This is the pressure tube of a 40 mm bore air cylinder, working at 1.0 MPa and proved at 1.5, in which a greased rubber-sealed piston slides at up to 1,000 mm/s. It fills the 131 mm between two 52 mm square end covers, whose 39.95 mm spigots enter 9 mm at each end with a 1.5 mm cord O-ring centred 5 mm in, and four M6 tie rods on a 38 mm square, centred on the bore, pass along it and clamp it with 2.9 kN each. Users must be able to drop magnetically tripped switches, 6 mm wide and 4.5 mm deep, into any side without their standing proud of the covers; we need 5,000 a year.

Switches on every side, four rod passages and a bore all run the full length, so one constant section does the whole job. That means an extrusion, in 6063-T6, which also lets the piston's magnetic field through. It is sawn, faced, fine-bored to 40 mm and hard anodised for the sliding seal.

The skin is 51.6 mm square, just inside the covers. Each face has two slots 21.6 mm apart, with 6.6 mm mouths. Their floors leave at least 2.3 mm of wall round the bore, where hoop stress at proof is 1.5 × 20 / 2.3 = 13 MPa.

The tie-rod channels are 8.2 mm square with rounded corners. Their centres sit 0.8 mm further out than the rods in each direction, which leaves 3.4 mm of wall to the bore. A 20 degree lead-in, 2.5 mm long, opens each mouth to 41.8 mm, so the O-rings enter without being cut, and it ends before the place where they seal.

The model, in FreeCAD:

```python
"""Barrel."""

from math import radians, tan

import FreeCAD as App
import Part
from FreeCAD import Vector

BORE = 40
STROKE = 80
BODY_L = 105 + STROKE
COVER_L = 27
BARREL_L = BODY_L - 2 * COVER_L
BARREL_SQUARE, BARREL_R = 51.6, 4
SLOT_PITCH, SLOT_MOUTH, SLOT_W, SLOT_LIP = 21.6, 6.6, 7.2, 1.2
TUBE_WALL, PROFILE_R, SLOT_EDGE_R = 2.3, 0.5, 0.4
SLOT_DEPTH = 6.5
CHANNEL_W, CHANNEL_R, CHANNEL_SQUARE = 8.2, 2.9, 39.6  # tie-rod channels
BORE_LEAD_L, BORE_LEAD_ANGLE = 2.5, 20


def slope(angle):
    return tan(radians(angle))


def long_edges(shape):
    """The edges that run the full length of the barrel."""
    return [e for e in shape.Edges
            if len(e.Vertexes) == 2 and abs(e.BoundBox.ZLength - BARREL_L) < 0.01]


def rounded_bar(square, radius, x=0, y=0):
    """A square bar with rounded corners, centred on (x, y)."""
    bar = Part.makeBox(square, square, BARREL_L, Vector(x - square / 2, y - square / 2, 0))
    return bar.makeFillet(radius, long_edges(bar))


def switch_slot(x):
    """One switch slot in the +Y face, kept clear of the round tube."""
    face = BARREL_SQUARE / 2
    bottom = face - SLOT_DEPTH
    slot = Part.makeBox(SLOT_W, SLOT_DEPTH - SLOT_LIP, BARREL_L, Vector(x - SLOT_W / 2, bottom, 0))
    slot_mouth = Part.makeBox(SLOT_MOUTH, SLOT_DEPTH, BARREL_L, Vector(x - SLOT_MOUTH / 2, bottom, 0))
    tube = Part.makeCylinder(BORE / 2 + TUBE_WALL, BARREL_L)
    slot = slot.fuse(slot_mouth).cut(tube).removeSplitter()
    corners = [e for e in long_edges(slot) if e.CenterOfMass.y < face - 2 * SLOT_LIP]
    return slot.makeFillet(PROFILE_R, corners)


def barrel_profile(bore_d):
    """The extrusion: a round tube in a square skin, with eight switch slots and four tie-rod channels."""
    face = BARREL_SQUARE / 2
    slots = []
    for slot in (switch_slot(-SLOT_PITCH / 2), switch_slot(SLOT_PITCH / 2)):
        for angle in (0, 90, 180, 270):
            slots.append(slot.rotated(Vector(0, 0, 0), Vector(0, 0, 1), angle))
    profile = rounded_bar(BARREL_SQUARE, BARREL_R).cut(slots)

    slot_edges = []
    for e in long_edges(profile):
        x, y = abs(e.CenterOfMass.x), abs(e.CenterOfMass.y)
        if max(x, y) > face - 0.01 and min(x, y) < face - BARREL_R - 1:
            slot_edges.append(e)
    profile = profile.makeFillet(SLOT_EDGE_R, slot_edges)

    c = CHANNEL_SQUARE / 2
    channels = [rounded_bar(CHANNEL_W, CHANNEL_R, x, y) for x in (-c, c) for y in (-c, c)]
    return profile.cut(channels + [Part.makeCylinder(bore_d / 2, BARREL_L)])


mouth = BORE + 2 * BORE_LEAD_L * slope(BORE_LEAD_ANGLE)
barrel = barrel_profile(BORE)
barrel = barrel.cut(Part.makeCone(mouth / 2, BORE / 2, BORE_LEAD_L))
barrel = barrel.cut(Part.makeCone(BORE / 2, mouth / 2, BORE_LEAD_L, Vector(0, 0, BARREL_L - BORE_LEAD_L)))

result = barrel.removeSplitter()
Part.show(result)
```
